The control cabinet of a mobile robot has a removable door on each side, 120 a year. Heights are from the sill, widths from the middle of the opening, depths from the door's outer face.

- The opening is 597 wide. The deck lies 400 above the sill and juts out 25.
- Two 6 mm pins stand 6 high on the sill at ±200, 17 deep.
- Posts begin at ±268.5, 24 deep.
- The door tilts out 8° about its lower edge until separate hooks stop it, then lifts off the pins.
- Two snap-in slide latches, face 52 x 38 and body 46 x 32, sit at ±248, 254 up.
- Two 120 mm fans stand behind the door at ±130, 114 up, and need about 175 cm² of opening. Fingers must stay out.

Only hands load it, with up to 50 N at the top edge. It matches the painted steel panels beside it.

A panel that hands pull at wants stiff edges, not thick sheet. I cut 1.5 mm DC01 by laser and fold a lip along the top and the bottom. The door is 594 x 398.5, which leaves 1.5 mm at the sides and under the deck.

The lower lip is 24 deep and has 7 mm holes that drop over the pins with room to tilt. The upper lip is 15 deep. As the door tilts, its inner edge rises only 0.3 mm, so it does not touch the deck. At 8° it stands 15 mm outside the deck's edge, and the door can be lifted. Both lips end at ±262.5, 6 short of the posts.

Sixty slots of 50 x 6 give 175 cm², and a 12 mm finger does not pass a 6 mm slot. The latch openings are 46.4 x 32.4. There is a small notch in the side edge above and below each latch. A hand tool breaks the cut edges, since the sheet is too large to tumble.

The part in CadQuery (millimetres):

```python
"""Door. Drawn with z along the opening's width from its middle, x outward and y up; the sill lies at y = 290, and the door's outer face at x = 280."""

import cadquery as cq

WIDTH = 560
SKIN = 1.5
SIDE_Y = WIDTH / 2
BASE_TOP = 282
TRIM_H = 8
CABINET_Z = BASE_TOP + TRIM_H
DECK_Z = 690
DOOR_X, DOOR_GAP, DOOR_LIP, DOOR_PIN = 300, 1.5, (24, 15), (200, 263)  # the gap lies between each side of the door and the edge of the opening, which is at DOOR_X - SKIN
VENT, VENT_GRID, VENT_PITCH, VENT_Z = (50, 6), (6, 10), (76, 13), 404
LATCH = (52, 38)
LATCH_AT = (248, 544)
DOOR_NOTCH, DOOR_NOTCH_PITCH = (3, 8), 62  # in the door's edges, above and below each latch
DOOR_TOP = DECK_Z - 1.5
TUBE = 30
FRAME_X = DOOR_X - SKIN - TUBE / 2

half, lip = DOOR_X - SKIN - DOOR_GAP, FRAME_X - TUBE / 2 - 6

# Bent sheet along z, with an inner radius of SKIN at each bend
door = (
    cq.Workplane("XY", origin=(0, 0, -half))
    .polyline([
        (SIDE_Y - DOOR_LIP[0], CABINET_Z),
        (SIDE_Y, CABINET_Z),
        (SIDE_Y, DOOR_TOP),
        (SIDE_Y - DOOR_LIP[1], DOOR_TOP),
        (SIDE_Y - DOOR_LIP[1], DOOR_TOP - SKIN),
        (SIDE_Y - SKIN, DOOR_TOP - SKIN),
        (SIDE_Y - SKIN, CABINET_Z + SKIN),
        (SIDE_Y - DOOR_LIP[0], CABINET_Z + SKIN),
    ])
    .close()
    .extrude(2 * half)
    .edges("|Z").edges(">>X[-2]").fillet(SKIN)
    .edges("|Z").edges(">X").fillet(2 * SKIN)
)

# The door's outer face, seen with z across and y up; its normal points inward
outer = cq.Plane(origin=(SIDE_Y, 0, 0), xDir=(0, 0, 1), normal=(-1, 0, 0))

# The lips stop short of the door's sides, with a relief slot at each end
reliefs = (
    cq.Workplane(outer)
    .pushPoints([(s * (lip + 1), y) for s in (-1, 1) for y in (CABINET_Z, DOOR_TOP)])
    .rect(2, 2 * 4.5)
    .extrude(40)
)
corners = (
    cq.Workplane(outer)
    .pushPoints([(s * (lip + half) / 2, y) for s in (-1, 1) for y in (CABINET_Z, DOOR_TOP)])
    .rect(half - lip, 2 * 3.2)
    .extrude(40)
)
door = door.cut(reliefs).cut(corners)

latches = (
    cq.Workplane(outer)
    .pushPoints([(s * LATCH_AT[0], LATCH_AT[1]) for s in (-1, 1)])
    .rect(LATCH[0] - 5.6, LATCH[1] - 5.6)
    .extrude(SKIN)
    .edges("|X").fillet(1.5)
)
notches = (
    cq.Workplane(outer)
    .pushPoints([(s * half, LATCH_AT[1] + t * DOOR_NOTCH_PITCH / 2) for s in (-1, 1) for t in (-1, 1)])
    .rect(2 * DOOR_NOTCH[0], DOOR_NOTCH[1])
    .extrude(SKIN)
    .edges("|X").fillet(2)
)
door = door.cut(latches).cut(notches)

vents = (
    cq.Workplane(outer)
    .center(0, VENT_Z)
    .rarray(*VENT_PITCH, *VENT_GRID)
    .slot2D(*VENT)
    .extrude(SKIN)
)
pins = (
    cq.Workplane("XZ", origin=(0, CABINET_Z, 0))
    .pushPoints([(DOOR_PIN[1], s * DOOR_PIN[0]) for s in (-1, 1)])
    .circle(7 / 2)
    .extrude(-SKIN)
)
door = door.cut(vents).cut(pins)

result = door
```
